Rear end of a servo motor; 1,500 a year. Datum: joint face z 0, rearward; positions as radius/angle.

- Stator: 150 mm square, R24; register bore 142, 4 deep; 5 mm pins at ±(68, 45), protruding 2.5; M5 bolts on a 122 square; M4 earth screw at (68, −45). Coil heads reach z 20, radius 63.
- Bearing: 42 × 12 from z 25.5, 450 N; its retainer has three M4 on 64 from 0°.
- Brake: 90 across, back at z 31.5, pilot bore 50.05, three M4 on 83 from 60°.
- Cap: seat z 39.5, gasket 105 across, four M3 on 95.5 from 45°.
- Connectors: 0° and 30°, z 27; flanges 26 square; cut-outs 20 and 17.5; M2.5 on 19.8 and 20.6 squares.
- Pegged sockets: 53.5/−78°, 50/70°, 59/70°. Resolver socket: 9 across, 33.5/30°. Earth lug: M4, 59.5/−40°.

115 °C, IP54.

Most of this part is one wall with things fixed to both sides. A356 from a gravity die gives the shell; the seats are then turned and the connector faces milled.

The wall is 8 mm thick. Its hub, 50 mm outside, holds the bearing in 4 mm of metal and centres the brake on the same axis.

Twelve facets put a flat every 30°, about 40 mm wide, so each connector gets its own 28 mm milled seat. Connector screws go into blind holes 6.5 mm deep, so none opens a path past the seal. The casting is 1.2 mm thicker behind them, which leaves about 1.5 mm of metal.

A groove in the wall, 4.5 mm deep, takes the resolver leads under the brake. The cap's seat lies in a recess 8.5 mm deep. Under each tie-bolt head 2.5 mm of lip remains, backed by the stator.

CAD program (build123d, mm):

```python
"""Rear housing."""

import math
from build123d import *

SQUARE = 150
CORNER_R = 24
TIE_SQUARE = 122
TIE_HOLE = 5.5
TIE_SEAT_D, TIE_SEAT_DEPTH = 10, 2
REGISTER_D = 142  # the stator's bore, which centres this housing
REGISTER_PLAY = 0.06
ROOM_D = 135  # inside the housing, at the spigot's end
DRAFT = 2
CAST_R = 3
LEAD = 0.5  # lead-in chamfer
PIN_SEAT = 5.3
PIN_AT = [(68, 45), (-68, -45)]
PIN_DEPTH_REAR = 3
BOND_AT, BOND_SEAT_DEPTH = (68, -45), 0.9  # earth screw from the rear lip into the stator's end plate
REAR_LIP, REAR_L = 4.5, 48
FACETS, FACET_ROOT, FACET_END, FACET_R, FACET_EDGE = 12, 149.6, 148, 2.5, 0.7
FACET_RIDGE = 0.6  # a narrow flat between two facets
RECESS_D, RECESS_DEPTH = 112.5, 8.5
SPIGOT_L = 3.5
WALL_T = 8
FLOOR = REAR_L - RECESS_DEPTH
WALL = FLOOR - WALL_T
REAR_HUB_D, REAR_HUB, REAR_STOP_D = 50, 23, 37
REAR_BEARING = (20, 27, 42, 12)  # 6004
REAR_SEAT, REAR_SEAT_D = 25.5, REAR_BEARING[2] + 0.01  # H6; the retainer clamps the outer ring
BRAKE_SEAT_D = 91
WAY_R, WAY_D, WAY_W, GROOVE_TO, GROOVE_DEPTH = 33.5, 9, 10, 54, 4.5  # hole of the resolver's socket, and the groove that leads to it
EARTH_R, EARTH_ANGLE, EARTH_DEPTH = 59.5, -40, 9
BOSS_D, EARTH_PAD, CAP_BOSS = 9, 1, 1.5  # on the wall: a spot-faced pad for the earth lug, and bosses behind the cap's screws
POWER_ANGLE, SIGNAL_ANGLE, PORT_Z = 0, 30, 27
PORT_DEPTH = 13
PAD_R, PAD_W, PAD_CORNER = 73, 28, 3.5  # milled seat; the flange bears on it metal to metal
BACKING_T, BACKING_Z, BACKING_OVER = 1.2, 13, 15  # the wall is thicker behind both seats, and so many degrees beyond
FLANGE_T = 3
PORT_SCREW, PORT_TAP = 2.5, 6.5  # blind, so that no hole passes the seal
POWER_PORT, SIGNAL_PORT = (20, 19.8), (17.5, 20.6)  # cut-out and square of holes: M23, and shell 12 of MIL-DTL-26482
PORTS = {POWER_ANGLE: POWER_PORT, SIGNAL_ANGLE: SIGNAL_PORT}
PHASE_PLUG, LEAD_PLUG = (15.5, 7, 20, 3), (7.5, 5.5, 14, 2)  # width, height and length of the socket, poles
SOCKETS = {"phase": (PHASE_PLUG, 53.5, -78, -1), "brake": (LEAD_PLUG, 50, 70, 1), "thermistor": (LEAD_PLUG, 59, 70, 1)}  # size, radius, angle, way round
SOCKET_MOUTH = 5
PEG_D = 3.3
PEG_L = 4
PEG_IN = 3.5
CAP_PCD, CAP_SCREWS = 95.5, 4
CAP_TAP = 7.5  # blind, so that no hole passes the gasket
POST_PCD = 83
BRAKE_ANGLE = 60
RETAINER_PCD = 64
CLEAR = {2.5: 2.8, 3: 3.4, 4: 4.5, 8: 9}
M4_SEAT_D, M4_SEAT_DEPTH = 8, 4.4
UP = (Align.CENTER, Align.CENTER, Align.MIN)
DOWN = (Align.CENTER, Align.CENTER, Align.MAX)


def polar(r, angle):
    return r * math.cos(math.radians(angle)), r * math.sin(math.radians(angle))


def circle_of(pcd, count, start=0):
    return [polar(pcd / 2, start + 360 * k / count) for k in range(count)]


def square_of(side):
    return [(sx * side / 2, sy * side / 2) for sx, sy in ((1, 1), (-1, 1), (-1, -1), (1, -1))]


TIE_AT = square_of(TIE_SQUARE)
CAP_AT = circle_of(CAP_PCD, CAP_SCREWS, 45)
BRAKE_AT = circle_of(POST_PCD, 3, BRAKE_ANGLE)
RETAINER_AT = circle_of(RETAINER_PCD, 3)
EARTH_AT = polar(EARTH_R, EARTH_ANGLE)
WAY_AT = polar(WAY_R, SIGNAL_ANGLE)


def socket_seat(name):
    """A socket's place on the rear housing's wall: x points out of its mouth, z away from the wall."""
    _, r, angle, turn = SOCKETS[name]
    return Location((*polar(r, angle), WALL), (0, 0, angle + 90 * turn)) * Rot(180, 0, 0) * Pos(SOCKET_MOUTH)


def pegs(size):
    return [(-PEG_IN, 0), (PEG_IN - size[2], 0)]


PEG_AT = [tuple((socket_seat(name) * Pos(*peg)).position)[:2] for name in SOCKETS for peg in pegs(SOCKETS[name][0])]


def outline(corners):
    """A closed outline through (x, y) or (x, y, radius) corners."""
    with BuildSketch(mode=Mode.PRIVATE) as shape:
        with BuildLine():
            Polyline(*[c[:2] for c in corners], close=True)
        make_face()
        for x, y, r in [c for c in corners if len(c) > 2 and c[2]]:
            fillet(shape.vertices().sort_by_distance((x, y, 0))[0], r)
    return shape.sketch


def section(corners):
    """Half a section to revolve, through (r, z) or (r, z, radius) corners."""
    return Plane.XZ * outline(corners)


def holes(spots, d, z, depth):
    """Round holes from z, upward or downward."""
    with BuildPart(mode=Mode.PRIVATE) as bars:
        with Locations(*[(x, y, z) for x, y in spots]):
            Cylinder(d / 2, abs(depth), align=UP if depth > 0 else DOWN)
    return bars.part


def drafted(height):
    return height * math.tan(math.radians(DRAFT))


def port_plane(angle):
    """A connector's seat on the rear housing: z points outward, y along the motor."""
    return Plane((*polar(PAD_R, angle), PORT_Z), x_dir=(*polar(1, angle + 90), 0), z_dir=(*polar(1, angle), 0))


def facets(count, across, z=0, ridge=0):
    with BuildSketch(mode=Mode.PRIVATE) as face:
        RegularPolygon(across / 2, count, major_radius=False, rotation=180 / count)
        if ridge:
            chamfer(face.vertices(), ridge)
    return Pos(Z=z) * face.sketch


def rear_skin():
    """Square lip and faceted body of the rear housing, solid."""
    with BuildPart() as skin:
        Cylinder(SQUARE, REAR_LIP, align=UP)
        loft([facets(FACETS, FACET_ROOT, REAR_LIP, FACET_RIDGE), facets(FACETS, FACET_END, REAR_L, FACET_RIDGE)], ruled=True)
        fillet(skin.edges().filter_by(GeomType.LINE).filter_by_position(Axis.Z, REAR_LIP, REAR_LIP).filter_by(Plane.XY), FACET_R)
        with BuildSketch():
            RectangleRounded(SQUARE, SQUARE, CORNER_R)
        extrude(amount=REAR_L, mode=Mode.INTERSECT)
    return skin.part


SPIGOT = [((REGISTER_D - REGISTER_PLAY) / 2 - LEAD, -SPIGOT_L), ((REGISTER_D - REGISTER_PLAY) / 2, LEAD - SPIGOT_L), ((REGISTER_D - REGISTER_PLAY) / 2, 0)]
REAR_ROOM = [(ROOM_D / 2, -SPIGOT_L), (ROOM_D / 2 - drafted(WALL + SPIGOT_L), WALL, CAST_R)]
REAR_BORE = [(RECESS_D / 2, REAR_L), (RECESS_D / 2, FLOOR), (REAR_SEAT_D / 2 + LEAD, FLOOR), (REAR_SEAT_D / 2, FLOOR - LEAD),
             (REAR_SEAT_D / 2, REAR_SEAT), (REAR_STOP_D / 2, REAR_SEAT), (REAR_STOP_D / 2, REAR_HUB)]


def bosses(spots, height):
    """Low cones on the inside of the rear wall."""
    with BuildPart(mode=Mode.PRIVATE) as cones:
        with Locations(*[(x, y, WALL) for x, y in spots]):
            Cone(BOSS_D / 2 - height / 4, BOSS_D / 2, height, align=DOWN)
    return cones.part


def backing():
    """Takes the blind ends of the connectors' screw holes."""
    room = lambda z: ROOM_D / 2 - drafted(z + SPIGOT_L)
    ramp = BACKING_Z - 4 * BACKING_T
    with BuildPart(mode=Mode.PRIVATE) as sector:
        revolve(Rot(0, 0, POWER_ANGLE - BACKING_OVER) * section([(ROOM_D / 2, ramp), (room(BACKING_Z) - BACKING_T, BACKING_Z), (room(WALL) - BACKING_T, WALL), (ROOM_D / 2, WALL)]),
                Axis.Z, SIGNAL_ANGLE - POWER_ANGLE + 2 * BACKING_OVER)
    return sector.part


with BuildPart() as housing:
    add(rear_skin())
    chamfer(housing.edges().group_by(Axis.Z)[-1], FACET_EDGE)
    revolve(section([(0, -SPIGOT_L), *SPIGOT, (0, 0)]), Axis.Z)
    revolve(section([(0, -SPIGOT_L), *REAR_ROOM, (REAR_HUB_D / 2, WALL), (REAR_HUB_D / 2, REAR_HUB + LEAD),
                     (REAR_HUB_D / 2 - LEAD, REAR_HUB), (0, REAR_HUB)]), Axis.Z, mode=Mode.SUBTRACT)  # the hub centres the brake
    revolve(section([(0, REAR_L), *REAR_BORE, (0, REAR_HUB)]), Axis.Z, mode=Mode.SUBTRACT)
    add(bosses(CAP_AT, CAP_BOSS) - holes([(0, 0)], BRAKE_SEAT_D, WALL, -CAP_BOSS))
    add(bosses([EARTH_AT], EARTH_PAD))
    add(backing())
    add(holes(TIE_AT, TIE_HOLE, 0, REAR_LIP), mode=Mode.SUBTRACT)
    add(holes([BOND_AT], CLEAR[4], 0, REAR_LIP), mode=Mode.SUBTRACT)
    add(holes([BOND_AT], TIE_SEAT_D, REAR_LIP - BOND_SEAT_DEPTH, REAR_LIP), mode=Mode.SUBTRACT)
    add(holes(TIE_AT, TIE_SEAT_D, REAR_LIP, -TIE_SEAT_DEPTH), mode=Mode.SUBTRACT)
    add(holes(PIN_AT, PIN_SEAT, 0, PIN_DEPTH_REAR), mode=Mode.SUBTRACT)
    add(holes(CAP_AT, 3, FLOOR, -CAP_TAP), mode=Mode.SUBTRACT)
    add(holes(RETAINER_AT, 4, FLOOR, -WALL_T), mode=Mode.SUBTRACT)
    add(holes(BRAKE_AT, CLEAR[4], FLOOR, -WALL_T), mode=Mode.SUBTRACT)
    add(holes(BRAKE_AT, M4_SEAT_D, FLOOR, -M4_SEAT_DEPTH), mode=Mode.SUBTRACT)
    add(holes([EARTH_AT], 4, WALL - EARTH_PAD, EARTH_DEPTH), mode=Mode.SUBTRACT)
    add(holes(PEG_AT, PEG_D, WALL, PEG_L + LEAD), mode=Mode.SUBTRACT)
    add(holes([WAY_AT], WAY_D, WALL, WALL_T), mode=Mode.SUBTRACT)
    with BuildSketch(Plane.XY.offset(WALL)):
        with Locations(polar((WAY_R + GROOVE_TO) / 2, SIGNAL_ANGLE)):
            SlotCenterToCenter(GROOVE_TO - WAY_R, WAY_W, rotation=SIGNAL_ANGLE)
    extrude(amount=GROOVE_DEPTH, mode=Mode.SUBTRACT)
    for angle, (cut_out, square) in PORTS.items():
        with BuildSketch(port_plane(angle)):
            RectangleRounded(PAD_W, PAD_W, PAD_CORNER)
        extrude(amount=FLANGE_T, mode=Mode.SUBTRACT)
        with Locations(port_plane(angle)):
            Cylinder(cut_out / 2, PORT_DEPTH, align=DOWN, mode=Mode.SUBTRACT)
            with Locations(*square_of(square)):
                Cylinder(PORT_SCREW / 2, PORT_TAP, align=DOWN, mode=Mode.SUBTRACT)

result = housing.part
```
